- A cross-piece at a drone's nose that carries the stabilised camera between two rail hangers.
- Datum: its centre, x across, y fore and aft.
- Hangers stand on top at x = ±30 mm. Their feet are 21 × 8 mm, each with two 2.2 mm tapping screws from below, 7.5 mm either side of its middle.
- The camera's plate, 47 mm square and notched to x = ±19 round the hangers' feet, lies on top, with M2.5 screws at x = ±15 and nuts underneath, 5 mm across flats and 3.5 mm high.
- Soft dampers, 10 mm in diameter, hang from that plate at (±17, ±17).
- A controller 22 mm wide sits below on the damped side, midway across. Its top is 4 mm under the plate's lower face, and it moves on the dampers.
- Hanging load: about 1 N, three times that in a hard landing.
- Dry outdoor use; 100 a year.

Height settles the bar's thickness. Only 4 mm lies between the camera's plate and the controller, and the controller must be free to move. A bar 2 mm thick leaves it 2 mm. The plate's nuts and screw ends reach up to 4 mm below the bar, past the controller's top. They stand beside it, and their corners leave it only 1.1 mm sideways. With a load of a few newtons, phenolic laminate of that thickness is strong enough, and it is routed flat.

The dampers leave 24 mm between them fore and aft. I make the bar 18 mm wide, so 3 mm stays free on each side. The length is 82 mm, which supports both hanger feet to their outer ends.

All the screws lie on the centre line: 2.4 mm holes at x = ±22.5 and ±37.5 for the hangers, and 2.7 mm holes at ±15 for the plate. Between the inner pair an 18 × 8 slot takes out laminate that does little, and still leaves 5 mm along each edge.

The model, in CadQuery:

```python
"""Nose bar."""

import cadquery as cq

PLATE_T = 2
M2_CLEAR = 2.4
M25_CLEAR = 2.7
RAIL_X = 30
HANGER_W = 21
HANGER_SCREW = 7.5
TRAY_W = 2 * RAIL_X + HANGER_W + 1
BAR_W = 18
GIMBAL_SCREW = 15


def hanger_screws(*stations):
    return [(side * RAIL_X + dx, y) for y in stations for side in (-1, 1) for dx in (-HANGER_SCREW, HANGER_SCREW)]


bar = (
    cq.Workplane("XY")
    .rect(TRAY_W, BAR_W)
    .extrude(PLATE_T)
    .edges("|Z")
    .fillet(3)
)
bar = bar.cut(cq.Workplane("XY").slot2D(18, 8).extrude(PLATE_T))
for places, d in ((hanger_screws(0), M2_CLEAR), ([(GIMBAL_SCREW, 0), (-GIMBAL_SCREW, 0)], M25_CLEAR)):
    bar = bar.cut(cq.Workplane("XY").pushPoints(places).circle(d / 2).extrude(PLATE_T))

result = bar
```
